- A stirrup that locks an outdoor cable coupling by thumb and stays where it is put when open.
- Datum: its pivot axis, across the housing's neck.
- Pivot studs: 4 mm across, 30.6 mm over their tips, on bosses whose faces are 27.1 mm apart.
- Mating studs: 14.8 mm ahead of the axis and level with it; 3.2 mm thick, with 4 mm heads, 30.6 mm over the heads. The neck between them is 23 mm wide and its top is 7.7 mm above the axis.
- Our own neck is 25 mm wide, its top 8.3 mm above the axis.
- Locked load: 90 N pulling the halves apart, of which about 50 N is a gasket's springback.
- At most 40 N from the thumb; it must not open by itself.
- Rain, -20 to +70 °C.
- 30,000 a year.

To get over the pivot studs, each arm must spring out 1.9 mm, since its inner face lies 13.4 mm off centre and the stud's tip 15.3. Soft steel would stay bent. I stamp the clip from 0.8 mm C45 strip in a progressive die, harden it to 45 HRC, blast it clean and give it a zinc flake coating against rain. Pickling or electroplating would bring hydrogen into steel this hard, and the locked clip could then crack under its steady load.

The arms are 26.8 mm apart inside, 0.3 mm less than the bosses, so they pinch them and friction holds the open clip.

The hooks' edges are joggled inward by about 0.7 mm, which puts them round the studs' thin part, behind the heads. Each hook has a lead-in, a hump and a seat. Once a stud has passed the hump, the gasket's springback pulls the bridge down onto the mating neck, so the lock doesn't rely on friction.

A tab 10.5 mm wide, bent up by 60° at the front of the bridge, gives the thumb the longest lever.

The part in CadQuery (millimetres):

```python
"""Locking clip. The mate's studs ride over the humps of its hooks into the seats, which draw the bridge down on the mate."""

import math

import cadquery as cq

PLAY = 0.1
SOCKET_X = -66.5
PLUG_X = 69.5
STUD_D = 4
WAIST_D = 3.2
CATCH_X = SOCKET_X + 6.4
PIVOT_X = PLUG_X - 7.7
MATE_GAP = 0.7
CLIP_T = 0.8
CLIP_R = 1.2
CLIP_Y = 14.2
CLIP_TOP = 10.7
BRIDGE_X0, BRIDGE_X1, LIP_L, LIP_W = 7.1, 21.4, 0.7, 10
EYE_D = 8
EYE_HOLE = 4.2
NICK_AT, NICK_L, NICK_W, NICK_ANGLE, NICK_DEPTH = (2, 3), 1.4, 0.5, -45, 0.2
TAB_W, TAB_R, TAB_RUN = 10.5, 2, (0.2, 60, 4.2)
SLACK = (EYE_HOLE - STUD_D) / 2
REACH = (PLUG_X - PIVOT_X) + MATE_GAP + (CATCH_X - SOCKET_X) + WAIST_D / 2 - SLACK  # to the back of the mate's studs
HOOK_X0, HOOK_X1, HOOK_Z0, HOOK_Z1, HOOK_RUN = 19.2, 20.5, -5.3, 2.8, (0, 25, 0.85, -25, 1.5)
HUMP, HUMP_Z, RELIEF_H = 0.45, -1.2, 1
ARM = [(0, 0, 0), (0, EYE_D / 2, 0), (1.4, 4.4, 0), (BRIDGE_X0, 7.5, 1.9), (BRIDGE_X0, CLIP_TOP, 0), (BRIDGE_X1, CLIP_TOP, 0),
       (BRIDGE_X1, 2.6, 1), (HOOK_X1, 1.2, 1), (HOOK_X1, HOOK_Z0, 1.7),
       (REACH + 0.3, HOOK_Z0, 1.7), (REACH - HUMP, HUMP_Z, 5), (REACH + 0.1, HOOK_Z1, 0.4),  # lead-in, hump, seat
       (HOOK_X0 + PLAY, HOOK_Z1, 0.5), (HOOK_X0 + PLAY, HOOK_Z1 + RELIEF_H, 0.6),  # a relief for the hook's joggle
       (15.5, 5.2, 2), (10, 5, 7), (6.4, 0.4, 1), (3.5, -0.2, 0)]  # x, z, corner radius
FAR = 40


def rounded(corners):
    """A polygon from (x, y, corner radius)."""
    points = [corner[:2] for corner in corners]
    sketch = cq.Sketch().polygon(points + points[:1])
    for x, y, radius in corners:
        if radius:
            sketch = sketch.reset().vertices(cq.selectors.NearestToPointSelector((x, y, 0))).fillet(radius)
    return sketch.reset()


def bent(workplane, run, thickness, radius):
    """The edge view of a strip that starts at the origin along +x: straight, bend to the left, straight, ..."""

    def turn(station, angle):
        x, y, heading = station
        r = math.copysign(radius + thickness / 2, angle)
        a, b = math.radians(heading), math.radians(heading + angle)
        return x + r * (math.sin(b) - math.sin(a)), y - r * (math.cos(b) - math.cos(a)), heading + angle

    def beside(station, offset):
        x, y, heading = station
        a = math.radians(heading)
        return x - offset * math.sin(a), y + offset * math.cos(a)

    at = (0, 0, 0)
    pieces = []  # start, middle of a bend, end
    for k, size in enumerate(run):
        if k % 2:
            pieces.append((at, turn(at, size / 2), turn(at, size)))
        elif size:
            a = math.radians(at[2])
            pieces.append((at, None, (at[0] + size * math.cos(a), at[1] + size * math.sin(a), at[2])))
        else:
            continue
        at = pieces[-1][2]

    half = thickness / 2
    outline = workplane.moveTo(*beside(pieces[0][0], -half))
    for _, middle, end in pieces:
        if middle:
            outline = outline.threePointArc(beside(middle, -half), beside(end, -half))
        else:
            outline = outline.lineTo(*beside(end, -half))
    outline = outline.lineTo(*beside(at, half))
    for start, middle, _ in reversed(pieces):
        if middle:
            outline = outline.threePointArc(beside(middle, half), beside(start, half))
        else:
            outline = outline.lineTo(*beside(start, half))
    return outline.close()


def arm_outline():
    side = cq.Workplane("XZ", origin=(0, FAR, 0))
    return (
        side.placeSketch(rounded(ARM[::-1])).extrude(2 * FAR)
        .union(cq.Workplane("XZ", origin=(0, FAR, 0)).circle(EYE_D / 2).extrude(2 * FAR))
        .cut(cq.Workplane("XZ", origin=(0, FAR, 0)).circle(EYE_HOLE / 2).extrude(2 * FAR))
    )


clip = (
    cq.Workplane("XY", origin=(0, 0, -FAR))
    .box(2 * FAR, 2 * CLIP_Y, CLIP_TOP + FAR, centered=(True, True, False))
    .edges("|X").fillet(CLIP_R + CLIP_T)
    .faces("<X or >X").shell(-CLIP_T)
)
clip = clip.cut(
    cq.Workplane("XY", origin=(HOOK_X0 * 2 / 3, -FAR / 2, HOOK_Z1 + RELIEF_H / 2 - FAR))
    .box(HOOK_X0 / 3, FAR, FAR, centered=False)
)

# the hooks' edges are joggled inward
hook_plane = cq.Plane(origin=(HOOK_X0, CLIP_Y - CLIP_T / 2, HOOK_Z0), xDir=(-1, 0, 0), normal=(0, 0, 1))
hook = bent(cq.Workplane(hook_plane), HOOK_RUN, CLIP_T, CLIP_R).extrude(HOOK_Z1 + RELIEF_H / 2 - HOOK_Z0)
clip = clip.union(hook).union(hook.mirror("XZ"))

clip = clip.intersect(arm_outline())

clip = clip.union(
    cq.Workplane("XY", origin=(BRIDGE_X0, 0, CLIP_TOP))
    .polyline([(-LIP_L, -LIP_W / 2), (0, -LIP_W / 2 - LIP_L), (0, LIP_W / 2 + LIP_L), (-LIP_L, LIP_W / 2)])
    .close()
    .extrude(-CLIP_T)
)

for y in (CLIP_Y, -CLIP_Y):
    clip = clip.cut(
        cq.Workplane("XZ", origin=(0, y, 0))
        .transformed(offset=(*NICK_AT, 0), rotate=(0, 0, NICK_ANGLE))
        .box(NICK_L, NICK_W, 2 * NICK_DEPTH)
    )

tab = (
    bent(cq.Workplane("XZ", origin=(BRIDGE_X1, TAB_W / 2, CLIP_TOP - CLIP_T / 2)), TAB_RUN, CLIP_T, CLIP_R)
    .extrude(TAB_W)
    .faces(">Z").edges("not |Y").fillet(TAB_R)
)

result = clip.union(tab)
```
